This is the lower end of a plug-in water column that is thrown away whole. It closes the tube, carries the filling and guides the column on a post. The product has four columns, so 1,600 feet are needed a year.

The polypropylene tube is 90 mm outside with a 4 mm wall. Taking its end as zero, the post's centre lies 70 mm below, and the post points forward, square to the column. Where it crosses the column's axis it has a neck 8 mm thick and 4.5 mm long, between a 12 mm shoulder and a hand nut with a 12 mm collar and a 24 mm grip.

The column hangs from its top. Between 5 and 45 °C it grows by 3.7 mm, and the foot must follow freely.

Inside there are 4 bar of water and either 2.3 kg of wet resin or a cartridge 63 mm in diameter, which stands in the foot. The post has to hold the foot against up to about 5 N outward.

Pressure and growth shape this part. A half ball with the tube's 4 mm wall closes the end, with about half the stress of a cylinder, and its hollow carries the resin or the cartridge's edge. A 10 mm skirt brings the wall square to the tube for a butt weld. There draft leaves 3.9 mm, and the stress is 0.4 x 82 / (2 x 3.9) = 4.2 MPa.

Below the ball stands a flat eye with an upright slot, 16 x 8.6 mm. On the 8 mm neck it can slide (16 - 8) / 2 = 4 mm either way, more than the 3.7 mm of growth. A round hole would hold the foot fast and press the column against its top fixing. The eye is 4 mm thick, so it stays loose in the 4.5 mm gap.

The slot's centre lies 15 mm below the ball, which leaves room for the nut's 12 mm radius. The eye is 28 mm wide and keeps 9.7 mm of plastic beside the slot.

PP welds to the tube, and at 1,600 a year moulding repays its tool.

The model, in OpenSCAD:

```openscad
// Column foot, drawn upside down: the eye points up, and zero lies where
// the ball meets the skirt, 10 mm from the tube's end.

$fn = 180;

COLUMN_D = 90;
COLUMN_T = 4;
SKIRT = 10;
DRAFT = 0.5;
COLUMN_BORE = COLUMN_D - 2 * COLUMN_T;
EYE_OFF = 60;
EYE_SLOT = [16, 8.6];
EYE_W = 28;
EPS = 0.01;

function drafted(d, length) = d + 2 * length * tan(DRAFT);

// Half a ball, and under it a cylinder that may widen for its core.
module thimble(d, length, draft = false) {
    rotate_extrude()
        polygon(concat(
            [[0, -length], [drafted(d, draft ? length : 0) / 2, -length]],
            [for (a = [0 : 360 / $fn : 90]) d / 2 * [cos(a), sin(a)]]
        ));
}

// Upright slot between two centre heights.
module slot(y1, y2, w) {
    hull()
        for (y = [y1, y2])
            translate([0, y])
                circle(d = w);
}

module eye() {
    travel = EYE_SLOT[0] - EYE_SLOT[1];

    // stood up into x and z, square to the post
    rotate([90, 0, 0])
        linear_extrude(height = COLUMN_T, center = true)
            difference() {
                slot(EYE_W, EYE_OFF, EYE_W);
                slot(EYE_OFF - travel / 2, EYE_OFF + travel / 2, EYE_SLOT[1]);
            }
}

difference() {
    union() {
        thimble(COLUMN_D, SKIRT);
        eye();
    }
    thimble(COLUMN_BORE, SKIRT + EPS, true);
}
```
